- Roof and skirt of a mower's blade chamber. Positions are x/y; heights are above ground.
- Hangs under a steel plate at z 155 by M5 screws at 574/±150, 690/±234, 825/±234, 975/±135. Screw heads hang 8 mm below that plate at 724/±45.
- Motors, 81 mm round, slide through at 682/±126. Blades: 124 mm radius, z 20 to 102, with wings 12 mm high. Their guard reaches x 548 and y ±260, up to z 144; its 10 mm rods pass at 634 and 730/±175.
- Castors: 100 × 85 plates at 910/±165.
- Upper shell: screws at 594/±262, z 215, and 940/±260, z 192.
- Below, at z 69, 4.2 mm screws hold skids (645, 770, 895/±279) and comb (1025/±31.5, ±94.5, ±157.5, ±199.5), with a 3 mm rubber lip between.
- The lip belongs to a bumper round the skirt's sides and front. Its 4 mm cables come in through the rim at x 622, z 76, on both sides and rise through the roof at 622/±279.
- Rain, stones, 40 K of warming. 4,000 a year.

Roof, skirt and all the fixing points come out of one mould in ASA, 3 mm thick. The skirt is 541 × 628 mm at its rim, at z 72.

The roof lies against the steel plate at z 155 and leaves 8 mm over the guard. In the middle it is sunk by 15 mm, so the screw heads have room, and water drains through an 8 mm hole and the guard rods' holes. Blade wings at their highest still have 23 mm below it. Round each motor the roof stays up as a collar, with an 85 mm hole.

ASA grows far more than steel. The furthest screws lie 247 mm from the middle, where 40 K makes a difference of 247 × 7.8e-5 × 40 = 0.77 mm. The screw holes are 9.5 mm, which leaves 0.75 mm all round an 8 mm sleeve and takes up nearly all of it.

Hollow legs, tied to the skirt and each other by ribs, carry skids and comb. Each ends in a spigot that stands 2.5 mm out of its shoulder, so the screw clamps on plastic and squeezes the 3 mm lip by only 0.5 mm. Four hollow towers rise to the upper shell's screws.

The part in build123d (millimetres):

```python
"""Pan."""

import math
from functools import cache
from build123d import *

SIDES = (-1, 1)  # right, left
DRAFT, PIN_DRAFT = math.tan(math.radians(1.5)), math.tan(math.radians(0.6))
WALL = 3  # of all shells
CLEAR = {3: 3.4, 4: 4.5, 5: 5.5, 6: 6.6, 8: 9}  # clearance holes
PILOT = 3.5  # at the mouth of a cored hole for a 4.2 tapping screw
BASE_Z = 155
BLADE_X = 682
BLADE_Y = 126
HANGER_X = 48
HANGER_Y = 175
HANGER_D = 10
HANGERS = [(BLADE_X + a * HANGER_X, s * HANGER_Y) for s in SIDES for a in SIDES]
CASTOR_X, CASTOR_Y = 910, 165
PAN_SCREWS = [(x, s * y) for s in SIDES for x, y in ((574, 150), (690, 234), (825, 234), (975, 135))]
LIMITER_D = 8
PAN_TOWERS = [(x, s * y, z) for s in SIDES for x, y, z in ((594, 262, 215), (940, 260, 192))]
SKID_XS, SKID_Y = (645, 770, 895), 279
COMB_X = 1025
COMB_PITCH = 21
COMB_YS = [s * k * COMB_PITCH for s in SIDES for k in (1.5, 4.5, 7.5, 9.5)]  # eight screws in one row
PAN_LEGS = [(x, s * SKID_Y) for s in SIDES for x in SKID_XS] + [(COMB_X, y) for y in COMB_YS]
PAN_DISH, PAN_DRAIN = 140, (820, 0)
LEG_SPIGOT = 8
PAN_RIM, LIP_T, STRIP_WAY = 72, 3, (622, 279)  # STRIP_WAY: where the bumper's leads rise into the deck
PAN_RINGS = [(536, 1077, 314, 314, 45, 128, PAN_RIM, PAN_RIM), (537, 1076, 313, 313, 45, 127, 117, 117), (537.5, 1075, 312, 312, 44.5, 126.5, 118, 118),
             (538, 1074, 311, 311, 44, 126, 134, 134), (543, 1067, 305, 305, 41, 121, 146, 146), (551, 1044, 298, 298, 38, 116, BASE_Z, BASE_Z)]


def outline(points):
    """A face in XY through (x, y) or (x, y, corner radius)."""
    face = Face(Wire.make_polygon([p[:2] for p in points]))
    for x, y, radius in (p for p in points if len(p) > 2):
        face = face.fillet_2d(radius, [face.vertices().sort_by_distance((x, y, 0))[0]])
    return face if face.normal_at().Z > 0 else Face(face.wrapped.Complemented())


def shifted(points, by, closed=True):
    """A line of points moved to its left."""
    line, out = [Vector(*p[:2]) for p in points], []
    for k, p in enumerate(line):
        before = (p - line[k - 1] if closed or k else line[1] - p).normalized()
        after = (line[(k + 1) % len(line)] - p).normalized() if closed or k < len(line) - 1 else before
        q = p + Vector(-before.Y - after.Y, before.X + after.X) * (by / (1 + before.dot(after)))
        turn = math.copysign(1, before.cross(after).Z)
        out.append((q.X, q.Y, *(max(r - turn * by, 0.8) for r in points[k][2:])))
    return out


def inset(points, by):
    """A closed outline, smaller all round."""
    area = sum(p[0] * q[1] - q[0] * p[1] for p, q in zip(points, [*points[1:], points[0]]))
    return shifted(points, by if area > 0 else -by)


def flipped(points, side):
    return [(p[0], side * p[1], *p[2:]) for p in points]


def oblong(x0, x1, y0, y1, *radius):
    return [(x0, y0, *radius), (x1, y0, *radius), (x1, y1, *radius), (x0, y1, *radius)]


def prism(section, axis, start, end):
    """An outline or face drawn out along an axis; its coordinates are (y, z), (x, z) or (x, y)."""
    face = section if isinstance(section, Face) else outline(section)
    plane = {"x": Plane.YZ.offset(start), "y": Plane.XZ.offset(-end), "z": Plane.XY.offset(start)}[axis]
    return Solid.extrude(plane * face, plane.z_dir * (end - start))


def tiers(points, levels):
    """A ruled body through one outline at several (height, inset)."""
    return Solid.make_loft([Pos(0, 0, z) * outline(inset(points, by)).outer_wire() for z, by in levels], ruled=True)


def drafted(points, z0, z1, slope=DRAFT):
    """An outline at z0 that narrows toward z1, or widens if the slope is negative."""
    return tiers(points, [(z0, 0), (z1, slope * abs(z1 - z0))])


def peg(x, y, z0, z1, d, slope=DRAFT):
    """A round pin of diameter d at z0 that widens toward z1."""
    plane = Plane((x, y, z0), z_dir=(0, 0, z1 - z0))
    return Solid.make_cone(d / 2, d / 2 + slope * abs(z1 - z0), abs(z1 - z0), plane) if slope else Solid.make_cylinder(d / 2, abs(z1 - z0), plane)


def rod(start, way, length, d):
    return Solid.make_cylinder(d / 2, length, Plane(start, z_dir=way))


def ring(x0, x1, w0, w1, r0, r1, z0, z1):
    run = math.hypot(x1 - x0, z1 - z0)
    face = outline([(0, -w0, r0), (run, -w1, r1), (run, w1, r1), (0, w0, r0)])
    return Plane((x0, 0, z0), (x1 - x0, 0, z1 - z0), (z0 - z1, 0, x1 - x0)) * face.outer_wire()


def rings(table, t):
    """The rings of a cover, t inside its skin; a room runs on below the rim."""
    def moved(widths, heights):
        return shifted([*zip(widths, heights), (widths[-1] - 9, heights[-1])], t, False)[:-1]

    x0, x1, w0, w1, r0, r1, z0, z1 = zip(*table)
    rear, front, side0, side1 = moved([-x for x in x0], z0), moved(x1, z1), moved(w0, z0), moved(w1, z1)
    out = [[-rear[k][0], front[k][0], side0[k][0], side1[k][0], r0[k] - w0[k] + side0[k][0], r1[k] - w1[k] + side1[k][0], side0[k][1], side1[k][1]] for k in range(len(table))]
    out[0][6:] = [z0[0] - max(t, 0) / 3] * 2
    return [ring(*row) for row in out]


def drilled(points, axis, start, end, d):
    """Round holes along an axis, at (y, z), (x, z) or (x, y)."""
    at = {"x": lambda a, b: (start, a, b), "y": lambda a, b: (a, start, b), "z": lambda a, b: (a, b, start)}[axis]
    return [rod(at(a, b), [k == axis for k in "xyz"], end - start, d) for a, b in points]


CASTOR_WINDOWS = [oblong(CASTOR_X - 52, CASTOR_X + 52, s * CASTOR_Y - 45, s * CASTOR_Y + 45, 8) for s in SIDES]


@cache
def pan_skin(t):
    """The skirt and the roof of the blade chamber, with collars for the motor cups and hollow legs for the skids and the comb."""
    dish = drafted(inset(oblong(598, 800, -210, 210, 40), -t), PAN_DISH - t, 160, -0.3) + drafted(inset(oblong(740, 975, -72, 72, 20), -t), PAN_DISH - t, 160, -0.3)
    dish -= [peg(BLADE_X, s * BLADE_Y, 120, 165, 116 - 2 * t, -0.2) for s in SIDES]
    legs = [peg(x, y, PAN_RIM + 13 - t, 160, 8 + 2 * t, 0.02) for x, y in PAN_LEGS]
    towers = [peg(x, y, z - t, BASE_Z - 6, 17 - 2 * t) for x, y, z in PAN_TOWERS]
    return (Solid.make_loft(rings(PAN_RINGS, t), ruled=True) - dish - legs) + towers


def strip_notches():
    """The contact strips' leads pass from the bumper's nose under the pan's rim."""
    x, w = STRIP_WAY[0], PAN_RINGS[0][2]
    return [prism([(x - 6.3, 60), (x + 6.3, 60), (x + 6, 82, 3), (x - 6, 82, 3)], "y", *sorted((s * (w - 14), s * (w + 5)))) for s in SIDES]


def leg_ribs():
    """They tie each leg to the skirt, and the legs of the comb and of each skid to each other; the comb's reach down to its screws."""
    half = 1.5
    gussets = [drafted(oblong(COMB_X, 1090, y - half, y + half), BASE_Z, PAN_RIM + 0.5, PIN_DRAFT) for y in COMB_YS]
    plans = [oblong(COMB_X - half, COMB_X + half, min(COMB_YS), max(COMB_YS))]
    for s in SIDES:
        plans += [flipped(oblong(x - half, x + half, SKID_Y, 330), s) for x in SKID_XS] + [flipped(oblong(SKID_XS[0], SKID_XS[-1], SKID_Y - half, SKID_Y + half), s)]
    return gussets + [drafted(plan, BASE_Z, PAN_RIM + 18, PIN_DRAFT) for plan in plans]


@cache
def make_pan():
    foot = PAN_RIM - LIP_T
    with BuildPart() as pan:
        add(pan_skin(0))
        add(pan_skin(WALL) - leg_ribs(), mode=Mode.SUBTRACT)
        add([peg(x, y, PAN_RIM - 0.5, PAN_RIM + 11, 11) for x, y in PAN_LEGS])  # the shoulder squeezes the bumper's lip
        add([peg(x, y, foot, PAN_RIM, LEG_SPIGOT, 0) for x, y in PAN_LEGS])  # the screw clamps on the spigot
        add([peg(x, y, foot, PAN_RIM + 14, PILOT, -PIN_DRAFT) for x, y in PAN_LEGS], mode=Mode.SUBTRACT)
        add([peg(*at, PAN_DISH - WALL - 1, PAN_DISH + 1, d, 0) for at, d in ((PAN_DRAIN, 8), *((at, HANGER_D + 7) for at in HANGERS))], mode=Mode.SUBTRACT)
        add([peg(x, y, z - WALL - 1, z + 1, CLEAR[4], 0) for x, y, z in PAN_TOWERS], mode=Mode.SUBTRACT)
        top = (BASE_Z - WALL - 0.5, BASE_Z + 1)
        add(drilled(PAN_SCREWS, "z", *top, LIMITER_D + 1.5) + drilled([(BLADE_X, s * BLADE_Y) for s in SIDES], "z", *top, 85), mode=Mode.SUBTRACT)
        add([prism(w, "z", *top) for w in CASTOR_WINDOWS] + drilled([(STRIP_WAY[0], s * STRIP_WAY[1]) for s in SIDES], "z", *top, 10) + strip_notches(), mode=Mode.SUBTRACT)
    return pan.part


result = make_pan()
```
